Safety item: a removable pin that keeps a robot's spinning weapon from making a full turn while people handle it. Two a year.

It drops from above into a 5.0 mm hole in the 5 mm thick weapon, 47.4 mm from the spin axis. With the weapon's top face as zero, the edge of a fixed steel plate lies between 9.5 and 11.5 mm up; the pin must strike that edge when the weapon turns. A second plate starts at 35.5 mm, and the pin must swing below it. The arena floor is at −8.5 mm. Between the plates stands a 5.5 mm hexagon post, 8.6 mm from the pin's axis when the pin rests on the edge; on one side the motor's can begins 11 mm from that axis.

Before power goes on, the weapon is turned until the pin rests on the edge, so the load is only the motor's 0.32 N m. The pin has to stay in when the robot is carried or tipped, yet come out by hand with about 10 N. A 2 × 26 mm dowel for gripping and a 2.5 × 1.5 mm O-ring are in stock.

The motor can press with only about 7 N (0.32 N m at 47.4 mm), so handling sets the size, not strength. I turn it from 42CrMo4 and nickel plate it, since it is handled and dropped.

A 4.7 mm nose fits the hole loosely. Above it a 5.6 mm collar rests on the weapon and runs up to 12 mm, so that the full diameter meets the plate's edge at 9.5 to 11.5 mm.

The nose reaches 7.2 mm down, which leaves 1.3 mm to the floor. Its groove is cut to 2.5 mm diameter and lies level with the weapon's underside. There the O-ring stands out to 5.5 mm, wider than the hole, and snaps below it. The 10 N pull is my estimate and needs a trial fit.

The pin ends at 26.5 mm, well under the upper plate. A cross hole at 24 mm, reamed 0.02 mm tight, holds the dowel as a grip. The dowel reaches 13 mm to each side: pointed at the post, it stops the pin about 7 mm short of the plate's edge. The pin turns with the weapon, so hold the grip along that edge while bringing the pin to rest; there it passes the post with over 2 mm to spare, and clears the motor. Check that the pin itself touches the edge before power goes on.

The part in build123d (millimetres):

```python
"""Lock pin. The origin lies under the collar, which rests on the disc."""

from build123d import *

PIN_PRESS = 0.02
PIN_D, PIN_COLLAR_D, PIN_COLLAR_L, PIN_L, PIN_CHAMFER = 4.7, 5.6, 12, 26.5, 0.5
TOMMY_D = 2
TOMMY_H = 24
RING_BORE = 2.5
PIN_GROOVE_W = 1.85
PIN_GROOVE_Z = -6.2
PIN_NOSE_L = 7.2


def half_section(*points):
    """The section of a round piece, as (radius, z)."""
    with BuildSketch(Plane.XZ) as section:
        with BuildLine():
            Polyline(*points, close=True)
        make_face()
    return section.sketch


r, collar = PIN_D / 2, PIN_COLLAR_D / 2
with BuildPart() as pin:
    revolve(half_section((0, -PIN_NOSE_L), (r - PIN_CHAMFER, -PIN_NOSE_L), (r, PIN_CHAMFER - PIN_NOSE_L), (r, 0), (collar, 0), (collar, PIN_COLLAR_L),
                         (r, PIN_COLLAR_L + collar - r), (r, PIN_L - PIN_CHAMFER), (r - PIN_CHAMFER, PIN_L), (0, PIN_L)))
    revolve(half_section((RING_BORE / 2, PIN_GROOVE_Z), (collar, PIN_GROOVE_Z), (collar, PIN_GROOVE_Z + PIN_GROOVE_W), (RING_BORE / 2, PIN_GROOVE_Z + PIN_GROOVE_W)), mode=Mode.SUBTRACT)
    with Locations(Plane.YZ.shift_origin((0, 0, TOMMY_H))):
        Hole((TOMMY_D - PIN_PRESS) / 2)

result = pin.part
```
